Design the slide for a raised garden playhouse. Datum is the outer face of the front beam, at ground level. The deck's top is 1190 mm up: 16 mm boards, with the 24 mm thick beam directly beneath their front edge. The slide leaves through an opening 635 mm wide between two uprights, centred in it. Its foot stands on the lawn, no more than 2.4 m out.

One child of 50 kg uses it at a time. We want a ride with some waves and a gentle end, and sides at least 90 mm above the bed. It comes in the kit as one item, under 2.7 m long and 25 kg, and two adults fit it with ordinary tools. It must stand sun and frost, with no edges or holes that catch fingers. 3,000 a year.

At 3,000 a year a large hollow part suits rotational moulding: cheaper tooling than blow moulding, and a closed body that is stiff without ribs. I choose HDPE with a 5 mm wall, roughly 14 kg.

The section is 428 mm wide and 180 mm deep, with sides 106 mm above the bed. In the opening it leaves 103.5 mm free on each side, enough to let a small child's body through and catch the head. I therefore ask the frame's designer for a timber 60 mm thick, 76 wide and 730 long, screwed up each upright from the deck to the handrail, on the side facing the slide; that leaves 43.5 mm. The house must not be used without these timbers. The tool parts along the rims, so both flanks lean away from them. The track falls at up to 40 degrees, eases to 30, falls again, then levels out and stays level over the last 135 mm. The foot lands 2007 mm out, a mean slope of 30 degrees. The steep parts are to be tested with children's speed in mind. A bolder wave, from 61.5 degrees to 5 and back, is too steep: playground rules stop at 60 degrees, and its hump can throw a child. Without friction, the 576 mm drop before it gives 3.4 m/s, while a bed of 614 mm radius holds a child down only to 2.4 m/s.

So the wave is slight, and the hump's rim has a radius of 900 mm, which makes 794 at the bed. By the hump's end the child has dropped 263 mm and, without friction, leaves it at 2.3 m/s, where it holds to 2.4. A straight of 1100 mm and a last bend of 600 mm radius follow.

A lip reaches 46 mm over the deck. It is 20 mm thick, so that 10 mm stays hollow between its skins. Two 6 mm screws clamp only the lower skin, down into the beam; clamping both would crush the lip. They go in through 14 mm holes. Left open, these can trap a child's finger, and rain can run into the body, which has no drain, and freeze there. So the kit has two push-in plugs for 14 mm holes, and one closes each hole once the screws are tight.

CAD program (CadQuery, mm):

```python
"""Slide."""

from math import cos, radians, sin

import cadquery as cq

PLANK = 24
BOARD = 16
BEAM_TOP = 1174
DECK = BEAM_TOP + BOARD
SLIDE_W, SLIDE_H, SLIDE_BELLY, SLIDE_RIM, SLIDE_BED, SLIDE_SIDE = 428, 180, 374, 30, 216, 106
BELLY_R, RIM_R, BED_R, SLIDE_EDGE_R = 50, 11, 40, 6
SLIDE_WALL, SLIDE_INNER_R, STEP_R = 5, 4, 2
LIP_L, LIP_T = 46, 20  # lip thick enough to stay hollow
LIP_SCREW, LIP_ACCESS = 80, 14  # the screws clamp the lower skin, through access holes in the upper one, which are then plugged
SLIDE_START, SLIDE_END, STEEP, GENTLE = 75, 135, 40, 30
WAVES = [(655, STEEP), (450, GENTLE), (900, STEEP)]  # radius of the rim, slope at the end of the bend
RUN_OUT = 600  # radius of the rim in the last bend
SLIDE_TOP = DECK + LIP_T + SLIDE_SIDE
CLEAR = 0.5
OVERRUN = 8
SIDES = (-1, 1)


def slide_track(start=0, end=0):
    """The middle line between the rims, drawn on past the top and the foot by start and end."""
    slopes = [0] + [slope for _, slope in WAVES]
    drop = sum(r * abs(cos(radians(a)) - cos(radians(b))) for (r, b), a in zip(WAVES, slopes))
    steep = radians(STEEP)
    straight = (SLIDE_TOP - SLIDE_H - drop - RUN_OUT * (1 - cos(steep))) / sin(steep)
    track = cq.Workplane("YZ").moveTo(LIP_L + start, SLIDE_TOP).lineTo(LIP_L - SLIDE_START, SLIDE_TOP)
    for (radius, slope), before in zip([*WAVES, (RUN_OUT, 0)], slopes):
        if slope == 0:  # the straight comes before the last bend
            track = track.line(-straight * cos(steep), -straight * sin(steep))
        low, high = sorted((radians(before), radians(slope)))
        track = track.tangentArcPoint((radius * (sin(low) - sin(high)), radius * (cos(high) - cos(low))))
    return track.line(-(SLIDE_END + end), 0).wire().val()


def slide_body(inset=0):
    """The slide as a solid, or the room inside its wall."""
    half = [(SLIDE_BED / 2, -SLIDE_SIDE), (SLIDE_W / 2 - SLIDE_RIM, 0), (SLIDE_W / 2, 0), (SLIDE_BELLY / 2, -SLIDE_H)]
    track, step_y = slide_track(-inset, -inset), -STEP_R - inset

    outline = cq.Wire.makePolygon([cq.Vector(x, z) for x, z in half + [(-x, z) for x, z in reversed(half)]], close=True)
    for level, radius in (-SLIDE_H, BELLY_R), (-SLIDE_SIDE, BED_R), (0, RIM_R):
        outline = outline.fillet2D(radius, [v for v in outline.Vertices() if abs(v.Y - level) < 0.01])
    if inset:
        outline = outline.offset2D(-inset)[0]

    # the lip lies on the deck; the step meets the beam when the foot is pushed aside
    step = (
        cq.Workplane("XY")
        .box(2 * SLIDE_W, SLIDE_H, SLIDE_H)
        .edges("|X")
        .fillet(STEP_R + inset)
        .translate((0, step_y + SLIDE_H / 2, DECK + inset - SLIDE_H / 2))
    )
    body = (
        cq.Workplane("XZ", origin=(0, LIP_L - inset, SLIDE_TOP))
        .placeSketch(cq.Sketch().face(outline))
        .sweep(track, transition="transformed")
        .cut(step)
    )

    foot = body.faces("<Y").edges().vals()
    lip = [e for e in body.edges().vals() if e.Center().y > step_y - 0.01 and (e.Center().y > LIP_L - inset - 0.01 or e.Center().z < DECK + inset + 0.01)]
    seams = [e for e in lip if e.geomType() == "LINE" and abs(e.Center().x) < 1 and e.Center().y < 1 and e.Center().z > DECK - STEP_R - 1]
    return body.newObject([*foot, *(e for e in lip if e not in seams)]).fillet(SLIDE_INNER_R if inset else SLIDE_EDGE_R)


outside, room = slide_body(), slide_body(SLIDE_WALL)
screws = [(s * LIP_SCREW, PLANK / 2) for s in SIDES]
result = (
    outside.cut(room)
    .copyWorkplane(cq.Workplane("XY", origin=(0, 0, DECK + SLIDE_WALL)))
    .pushPoints(screws)
    .hole(6 + CLEAR, OVERRUN)
    .copyWorkplane(cq.Workplane("XY", origin=(0, 0, DECK + LIP_T)))
    .pushPoints(screws)
    .hole(LIP_ACCESS, OVERRUN)
)
```
